An air cylinder on a fixture clamp rocks on two trunnions, and this part ties them to the fixture plate. Measure from the midpoint of the rear bolt pair on the plate: M6 bolts stand 16 mm to each side, with a second pair 19 mm ahead, and the trunnion axis lies 66.3 mm behind and 52 mm up. The cylinder's cap is 44.4 mm wide there. On each side an 11.96 mm journal is exposed from 22.2 to 30.2 mm off centre, and a 3 mm long collar shares that length on the outside. The clamp's base, 45.6 mm wide, sits on top of this part under the bolt heads. Cylinder thrust reaches 724 N, within 12° of the plate's plane. Coolant mist is normal; 10,000 are needed a year.

Only cylinder thrust passes through here, so mild steel is enough, and at this volume a press tool makes it from one 2.5 mm blank folded to a U. The U is 54 mm wide outside. That leaves 2.3 mm between each cheek and the cap, and puts the collar's outer face at 30 mm, 0.2 mm short of the journal's end.

Each cheek slopes back from the web to a 10 mm radius round the trunnion. Over the web's rear edge it is 36 mm deep, so half the thrust gives 362 N × 36 mm / (2.5 × 36² / 6) = 24 MPa. The 12.2 mm holes let the journals turn freely, and the bolt holes are 6.6 mm. The inside bend radius is 2 mm. That leaves the web flat for only 45 mm, so a square-edged 45.6 mm base would overlap each bend by 0.3 mm and couldn't seat flat. The base's designer is therefore asked for a 1 mm chamfer on its two lower side edges, carried round the corners. The base's underside is then 43.6 mm wide and clears each bend by 0.7 mm; with 6.6 mm holes in both parts, the M6 bolts let it shift by 0.6 mm at most. Black paint keeps off the coolant.

The part in CadQuery (millimetres):

```python
"""Bracket.

x is the height above the fixture plate, y runs across and z ahead.
z = 0 is the web's rear edge, 22 mm behind the rear bolt pair.
"""

import math
import cadquery as cq

THIN = 2.5  # sheet thickness
THIN_BEND = 2  # inside radius; the base needs a 1 mm chamfer on its lower side edges to clear it
BRACKET_W = 54
WEB_L = 52
CHEEK_FRONT = 19  # height of the cheek's front corner
CHEEK_REAR = 6.5
CHEEK_EYE_R = 10
TRUNNION = (52, -44.3)
TRUNNION_HOLE = 12.2
BOLT_REAR = 22
BOLT_ALONG = 19
BOLT_ACROSS = 32
BOLT_HOLE = 6.6
BOLTS = [(side * BOLT_ACROSS / 2, z) for z in (BOLT_REAR, BOLT_REAR + BOLT_ALONG) for side in (-1, 1)]


def sin(angle):
    return math.sin(math.radians(angle))


def cos(angle):
    return math.cos(math.radians(angle))


def polar(start, length, angle):
    return start[0] + length * cos(angle), start[1] + length * sin(angle)


def heading(a, b):
    return math.degrees(math.atan2(b[1] - a[1], b[0] - a[0]))


def touching(point, centre, radius, side):
    """The direction from centre to where a line from point touches the circle."""
    return heading(centre, point) + side * math.degrees(math.acos(radius / math.dist(point[:2], centre)))


CHEEK_CORNERS = (CHEEK_FRONT, WEB_L, 8), (CHEEK_REAR, 0, 3)
EYE_START = touching(CHEEK_CORNERS[0], TRUNNION, CHEEK_EYE_R, -1)
EYE_END = touching(CHEEK_CORNERS[1], TRUNNION, CHEEK_EYE_R, 1) - 360

cheek = (
    cq.Workplane("XZ")
    .lineTo(0, WEB_L)
    .lineTo(CHEEK_FRONT, WEB_L)
    .lineTo(*polar(TRUNNION, CHEEK_EYE_R, EYE_START))
    .threePointArc(
        polar(TRUNNION, CHEEK_EYE_R, (EYE_START + EYE_END) / 2),
        polar(TRUNNION, CHEEK_EYE_R, EYE_END),
    )
    .lineTo(CHEEK_REAR, 0)
    .close()
    .extrude(BRACKET_W, both=True)
)
for x, z, radius in CHEEK_CORNERS:
    cheek = cheek.edges(cq.selectors.NearestToPointSelector((x, 0, z))).fillet(radius)

bracket = (
    cq.Workplane("XY")
    .box(TRUNNION[0] + 2 * CHEEK_EYE_R, BRACKET_W, 4 * WEB_L, centered=(False, True, True))
    .edges("|Z and <X")
    .fillet(THIN_BEND + THIN)
    .faces(">X or >Z or <Z")
    .shell(-THIN)
    .intersect(cheek)
    .cut(cq.Workplane("XZ").moveTo(*TRUNNION).circle(TRUNNION_HOLE / 2).extrude(BRACKET_W, both=True))
    .cut(cq.Workplane("YZ").pushPoints(BOLTS).circle(BOLT_HOLE / 2).extrude(2 * THIN, both=True))
)

result = bracket
```
